A transformer case has an air outlet whose sloping lip stops short of the side wall. Close that gap so that a hand or a dropped screw cannot get past the lip's end to live parts.

Measure from the side wall's inner face, the cover's inner plane and the floor. Seen from outside the cover, the wall is on the left. The lip's underside starts at height 665 on the cover plane and rises inward at 45° to 768. Its end is 42.75 mm from the wall. A grille begins 103.5 mm in from the cover. The wall's own flange fills the first 2 mm behind the cover, and its top flange has its underside at 809.5.

Two M6 studs, flanged 7 mm, stand on the wall, 113.5 mm in from the cover, at heights 675 and 745. The part is fitted after the coils and removed before them; it takes a hand's push, in dry air. Yearly: 800.

A flat plate across the gap would have to meet a sloping edge exactly. A blind pocket under the lip's end needs no such fit: whatever passes the end lands in it.

The pocket is 1.5 mm DC01, laser cut, folded and powder coated. Its cheek stands 45 mm from the wall, so the lip overlaps it by 2.25 mm. The cheek's top edge follows the lip at 45°, 3 mm below it, which allows for bend errors and powder. The open front also stops 3 mm short of the wall's flange.

The back rises to height 807 beside the lip, 2.5 mm under the top flange, and is cut away where the lip passes. A 27 mm flange turns inward along the wall, past the pocket, so its two nuts can be reached from the middle of the case. Its 8 mm holes clear the studs' 7 mm flanges by 0.5 mm all round.

The part in build123d (millimetres):

```python
"""Vent baffle."""

import math
from functools import cache
from build123d import *

WIDTH = 533
DEPTH = 381
SKIN_T = 1.5  # lid, covers, baffles and grille; every fold has an inside radius of its sheet's thickness
FRAME_T = 2  # sides and bottom screen
LID_PLAY = 0.25
CASE_X = WIDTH / 2 - SKIN_T - LID_PLAY
CASE_Y = DEPTH / 2 - 2 * SKIN_T
RELIEF = 5  # the cheek's sloping top edge turns level this short of the back
LID_RELIEF = 3.5  # bends stop this short of the pocket's lower corner
LIP_W, LIP_Z, LIP_ANGLE = 440, 665, 45
BAFFLE_Y, BAFFLE_Z, BAFFLE_W, BAFFLE_H = 89, 645, 45, 162  # back, floor and size of the pocket at each end of a lip
BAFFLE_GAP, BAFFLE_FLANGE, BAFFLE_STUD_AT, BAFFLE_STUD_Z = 3, 27, 15, (30, 100)
SCREW_HOLE = 8


def strip(plane, points, t, radius=None):
    """Section of a bent sheet: one face follows the points, and the metal lies to their left."""
    radius = radius or t
    near = [Vector(p) for p in points]
    ways = [(b - a).normalized() for a, b in zip(near, near[1:])]
    lefts = [Vector(-w.Y, w.X) for w in ways]
    far = [p + (m + n) * (t / (1 + m.dot(n))) for p, m, n in zip(near, lefts[:1] + lefts, lefts + lefts[-1:])]
    with BuildSketch(plane) as section:
        Polygon(*near, *far[::-1], align=None)
        for k in range(1, len(near) - 1):
            inside, outside = (far[k], near[k]) if ways[k - 1].cross(ways[k]).Z > 0 else (near[k], far[k])
            fillet(section.vertices().sort_by_distance(inside)[0], radius)
            fillet(section.vertices().sort_by_distance(outside)[0], radius + t)
    return section.sketch


@cache
def make_vent_baffle():
    """A blind pocket beside the open end of a lip, which keeps hands and dropped things off the taps.

    Origin on the side's wall, at the foot of the pocket's back; the cover lies toward -y.
    """
    length, cheek = CASE_Y - FRAME_T - BAFFLE_GAP - BAFFLE_Y, BAFFLE_W + SKIN_T
    slope = math.tan(math.radians(LIP_ANGLE))
    low = LIP_Z - BAFFLE_Z - BAFFLE_GAP + (FRAME_T + BAFFLE_GAP) * slope
    high = low + (length - RELIEF) * slope
    with BuildPart() as baffle:
        extrude(strip(Plane.XY.offset(LID_RELIEF), [(0, BAFFLE_FLANGE), (0, 0), (BAFFLE_W, 0), (BAFFLE_W, -length)], SKIN_T), BAFFLE_H - LID_RELIEF)
        extrude(strip(Plane.XZ.offset(LID_RELIEF), [(SKIN_T, 0), (cheek, 0), (cheek, LID_RELIEF)], SKIN_T), length - LID_RELIEF)
        with BuildSketch(Plane.YZ.offset(CASE_X - FRAME_T - LIP_W / 2 - BAFFLE_GAP)):  # room for the lip
            Polygon((-length, low), (-RELIEF, high), (RELIEF, high), (RELIEF, BAFFLE_H), (-length, BAFFLE_H), align=None)
        extrude(amount=BAFFLE_W, mode=Mode.SUBTRACT)
        with BuildSketch(Plane.YZ), Locations(*[(BAFFLE_STUD_AT, z) for z in BAFFLE_STUD_Z]):
            Circle(SCREW_HOLE / 2)
        extrude(amount=SKIN_T, mode=Mode.SUBTRACT)
    return baffle.part


result = make_vent_baffle()
```
